Needed: the sheet for a 45 mm long stator core, enough for 10,000 motors a year. Expect 900,000 sheets or so.

The core is held only by an aluminium housing with a bore of 122 mm ±0.015. It must carry 14.3 N m with both at 100 °C. Inside runs a ten-pole magnet rotor, 78.7 mm across, at up to 3000 rpm, and cogging should be low.

There are twelve coils, one to a tooth, each of 67 turns of 0.71 mm wire, laid in by a needle from the bore. Moulded linings take 0.9 mm off every slot wall. The stack has to leave the press as one piece that can be handled, wound and varnished without a fixture or weld.

The rotor's field alternates at 250 Hz at top speed. M400-50A at 0.5 mm will do; 0.35 mm sheet would lose less but need about 129 sheets a core. A progressive die stamps whole rings.

The outside is 122.18 mm, so the housing grips with 0.18 mm. Aluminium outgrows steel by 0.11 mm at 100 °C, which leaves 0.07 mm to hold the torque. The sheet's outside may come out 0.04 mm small at most: in the widest bore that still leaves 0.015 mm when hot, which grips with some 40 N m. The bore is 80 mm, for a gap of 0.65 mm.

The twelve teeth are 11 mm wide. Each tooth's flux splits two ways in the yoke, so 5.7 mm behind the slots is enough, and the rest of the room goes to copper. The slot mouths are 2.5 mm: the needle has to pass, and a wider mouth would cog more.

Six half-sheared pegs, 2 mm across and 0.25 mm high, clinch each sheet to the next. They sit in the yoke behind every second slot. Shallow grooves mark the outside behind the teeth.

The model, in CadQuery:

```python
"""Stator lamination."""

from math import cos, radians, sin
import cadquery as cq

BORE = 122
TEETH = 12
SHEET_T = 0.5
STATOR_BORE = 80
SHRINK_FIT = 0.18  # 0.07 is left at 100 C and grips with over 200 N m; the housing's thinnest wall bears 120 MPa at 20 C
TOOTH_W, SHOE_U, YOKE_U, SLOT_MOUTH, SLOT_R = 11, 42, 53.5, 2.5, 0.6
BACK_NOTCH = (7, 0.8)  # radius of the stacking grooves, and their depth from the housing's bore
INTERLOCK, STATOR_LOCKS = (2, 0.25), (58.3, 6)  # half-sheared pegs that clinch each sheet to the next: diameter, height; radius, number


def polar(r, angle):
    return r * cos(radians(angle)), r * sin(radians(angle))


def turned(point, angle):
    c, s = polar(1, angle)
    return point[0] * c - point[1] * s, point[0] * s + point[1] * c


HALF_PITCH = 180 / TEETH


def across(u, gap):
    """How far across its tooth, at u, one of two like things may reach to leave this gap in the slot's middle."""
    return (u * sin(radians(HALF_PITCH)) - gap / 2) / cos(radians(HALF_PITCH))


def slot_wall():
    """Corners along the wall of the slot on +x, from one shoe's lip to the other's."""
    side = [turned(p, -HALF_PITCH) for p in ((SHOE_U, across(SHOE_U, SLOT_MOUTH)), (SHOE_U, TOOTH_W / 2), (YOKE_U, TOOTH_W / 2))]
    return [*side, (YOKE_U / cos(radians(HALF_PITCH)), 0), *[(x, -y) for x, y in side[::-1]]]


def slot_corners():
    wall = slot_wall()
    inside = STATOR_BORE / 2 - 2
    return [(inside, wall[0][1]), *wall, (inside, wall[-1][1])]


def at_mouth(edge):
    """Whether an upright edge lies on one of the mouth's two sides."""
    return abs(abs(edge.Center().y) - SLOT_MOUTH / 2) < 1e-3


def lock_places(radius, count, start=0):
    return [polar(radius, start + k * 360 / count) for k in range(count)]


STATOR_PEGS = lock_places(*STATOR_LOCKS)


def stator_sheet():
    radius, depth = BACK_NOTCH
    slot = (
        cq.Workplane("XY")
        .polyline(slot_corners())
        .close()
        .extrude(SHEET_T)
    )
    slot = slot.edges("|Z").filter(lambda e: not at_mouth(e)).fillet(SLOT_R)
    slot = slot.edges("|Z").filter(lambda e: at_mouth(e) and e.Center().x > STATOR_BORE / 2).fillet(0.3)

    sheet = (
        cq.Workplane("XY")
        .circle((BORE + SHRINK_FIT) / 2)
        .circle(STATOR_BORE / 2)
        .extrude(SHEET_T)
    )
    for k in range(TEETH):
        sheet = sheet.cut(slot.rotate((0, 0, 0), (0, 0, 1), k * 360 / TEETH))
    notches = (
        cq.Workplane("XY")
        .polarArray(BORE / 2 - depth + radius, HALF_PITCH, 360, TEETH)
        .circle(radius)
        .extrude(SHEET_T)
    )
    return sheet.cut(notches)


sheet = stator_sheet()

# The die parts the stacks by piercing a stack's lowest sheet where it pegs the others; that sheet is drawn like them
d, height = INTERLOCK
pegs = cq.Workplane("XY").pushPoints(STATOR_PEGS).circle(d / 2).extrude(-height)
lamination = sheet.union(pegs).cut(pegs.translate((0, 0, SHEET_T)))

result = lamination
```
